An ornament for a desk robot: a small finger that hangs over its turning disk, like the parking ramp in a disk drive. It carries nothing.

Datum: the disk's axis (x = 0), heights from the base's underside, depths from its front face.

- Seat: a recess 14.5 mm wide from height 57.95 to 61, open upward, and downward over 9.1 mm. It is 0.6 mm deep and starts right behind the 2.5 mm front wall, whose window ends at height 57.9.
- The disk is 46 mm across, centred at height 33.5, with its face 5 mm deep. Its clamp, 15 mm across, comes forward to 2.5 mm.
- An arm sweeps the space right of x = 6, up to height 50.
- Children poke it with 5 N; it must not stay bent or touch the disk.
- One per robot, 150 a year.

The recess is 0.6 mm deep, so a flat piece of 0.6 mm sheet fills it. Laser-cut stainless 304 needs no tool and no coating.

A head of 14 × 2.4 mm lies in the recess, bonded and shut in by the front wall. From it the finger tapers from 8.6 to 5.4 mm and ends at height 44.3. That is 3.3 mm above the clamp, clear of the arm, and 1.9 mm in front of the disk.

The finger has two slots, the upper one with a small tongue standing in it. For a poke at the tip, the weakest section is at the upper slot's top end, where 3.9 mm of width is left. A 5 N poke at the tip, 8.9 mm away, gives 6 × 44.5 / (3.9 × 0.6²) = 190 MPa, just under the steel's 205 MPa yield. The tip gives about 0.2 mm, so it stays off the disk.

The tongue is 2.5 mm long, because it must bear 5 N on its end alone, from a pencil say. That gives 6 × 12.5 / (1.2 × 0.6²) = 174 MPa; a tongue of 3 mm would reach 208 MPa, 3 MPa over the yield.

Laser cutting leaves sharp edges, and children's fingers reach them. So all edges are deburred after cutting, those of the slots and the tongue too, and the tip's two corners are rounded to 1 mm, since square ones would still prick.

The part in CadQuery (millimetres):

```python
"""Disk bracket. The small bracket over the platter. Origin: under the platter's axis, at the base's underside; y is height, and z runs forward from the piece's back, 3.1 mm behind the base's front face."""

import cadquery as cq

RAMP_T, RAMP_TOP, RAMP_TIP, RAMP_LOW, RAMP_HEAD, RAMP_HEAD_AT = 0.6, 8.6, 5.4, 44.3, (14, 2.4), 59.4
RAMP_SLOTS = [(51, 3, 4.4), (45.8, 3.6, 1.2)]  # height, width, length
RAMP_TONGUE = (1.2, 2.5)  # stands in the upper slot; at 3 mm, a poke on its end would bend it
RAMP_R = 1  # the tip's corners, which fingers reach; all edges are deburred

under = RAMP_HEAD_AT - RAMP_HEAD[1] / 2
half = [(RAMP_TIP / 2, RAMP_LOW), (RAMP_TOP / 2 - 0.7, under - 3), (RAMP_TOP / 2, under - 1.8), (RAMP_TOP / 2, under)]
ramp = (
    cq.Workplane("XY")
    .polyline(half + [(-x, y) for x, y in half[::-1]])
    .close()
    .extrude(RAMP_T)
    .edges("|Z and <Y")
    .fillet(RAMP_R)
)
head = cq.Workplane("XY").center(0, RAMP_HEAD_AT).rect(*RAMP_HEAD).extrude(RAMP_T)
ramp = ramp.union(head)
for y, *size in RAMP_SLOTS:
    slot = cq.Workplane("XY").center(0, y).rect(*size).extrude(RAMP_T).edges("|Z").fillet(0.4)
    ramp = ramp.cut(slot)
tongue = (
    cq.Workplane("XY")
    .center(0, RAMP_SLOTS[0][0] - RAMP_SLOTS[0][2] / 2 + RAMP_TONGUE[1] / 2)
    .rect(*RAMP_TONGUE)
    .extrude(RAMP_T)
)
ramp = ramp.union(tongue)

result = ramp
```
